- Needed: 40,000 a year, two for each spraying drone.
- It ties the left and right landing legs together, so that they don't spread when the drone lands hard.
- Datum: the middle of the drone, on the bar's own axis.
- The legs are 28 mm tubes, whose axes cross this line 201 mm to each side.
- A clamp on each leg takes the bar in a round seat of 18 mm. An M3 screw passes fore and aft through clamp and bar, 157 mm from the middle.
- Load: 170 N along the bar, pulling or pushing.
- It hangs in spray drift and is hosed down daily.

A straight tie with a round seat at each end calls for a plain tube. It is sawn from drawn 6061-T6 and needs no tool of its own.

The bar is 18 mm outside with a 1.5 mm wall and 364 mm long. Its ends stop 182 mm from the middle, nearly 5 mm short of the legs, so the clamps locate it and the sawn length is not critical.

The screws keep it from pulling out. Each bears on both walls, so 170 N over 2 x 3 x 1.5 mm gives 19 MPa, far below the alloy's yield. The holes are 3.4 mm, which lets the screws find their way through clamp and tube. Anodising protects the surface against fertiliser.

The model, in build123d:

```python
"""Crossbar. x runs along the bar, and z fore and aft, along its screws."""

import math
from collections import namedtuple
from functools import cache
from build123d import *

Bore = namedtuple("Bore", "at along d depth tap", defaults=[False])
Z = Vector(0, 0, 1)
SIDES = (1, -1)
CLEAR = {2.9: 3.3, 3: 3.4, 3.5: 4, 4: 4.5, 5: 5.5, 6: 6.6, 8: 8.4}
LEG_D = 28
LEG_SPLAY = 7
FOOT_X = 225
BAR_D, BAR_WALL, BAR_Z, BAR_HALF = 18, 1.5, 211, 182
TEE_SCREWS = [(22.5, 18), (18.5, -19), (-19.5, 2.5), (44, 0)]  # along the crossbar, and up


def tan(angle):
    return math.tan(math.radians(angle))


def spot(frame, *point):
    """A point of that frame, in the frame's parent."""
    return (frame * Pos(*point)).position


def way(frame, direction):
    return spot(frame, direction) - frame.position


def outline(corners, on=Plane.XY):
    """A sketch through corners (u, v) or (u, v, radius)."""
    points, arcs, ends = [Vector(c[0], c[1]) for c in corners], [], []
    for k, (here, corner) in enumerate(zip(points, corners)):
        r = corner[2] if len(corner) > 2 else 0
        back, ahead = (points[k - 1] - here).normalized(), (points[(k + 1) % len(points)] - here).normalized()
        half = math.radians(back.get_angle(ahead)) / 2
        ends.append((here + back * (r / math.tan(half)), here + ahead * (r / math.tan(half))))
        if r:
            arcs.append(Edge.make_three_point_arc(ends[k][0], here + (back + ahead).normalized() * (r / math.sin(half) - r), ends[k][1]))
    lines = [Edge.make_line(a[1], b[0]) for a, b in zip(ends, ends[1:] + ends[:1])]
    return on * Face(Wire(lines + arcs))


def turn(corners, place=Location(), mode=Mode.ADD):
    """Revolves a profile of (radius, height) corners about the z axis of place."""
    return revolve(place * outline(corners, Plane.XZ), Axis(place.position, way(place, Z)), mode=mode)


def ring(inside, outside, z0, z1, place=Location(), mode=Mode.ADD):
    return turn([(inside / 2, z0), (outside / 2, z0), (outside / 2, z1), (inside / 2, z1)], place, mode)


def drill(bores):
    """Through holes; a tapped one stands at its major diameter."""
    add([Solid.make_cylinder(b.d / 2, b.depth, Plane(Vector(b.at), z_dir=b.along)) for b in bores], mode=Mode.SUBTRACT)


TEE_X = FOOT_X - (BAR_Z - LEG_D / 2) * tan(LEG_SPLAY)
BAR_BORES = [Bore((side * (TEE_X - TEE_SCREWS[-1][0]), 0, BAR_D / 2), -Z, CLEAR[3], BAR_D) for side in SIDES]


@cache
def make_crossbar():
    with BuildPart() as bar:
        ring(BAR_D - 2 * BAR_WALL, BAR_D, -BAR_HALF, BAR_HALF, Rot(0, 90, 0) * Rot(0, 0, 90))
        drill(BAR_BORES)
    return bar.part


result = make_crossbar()
```
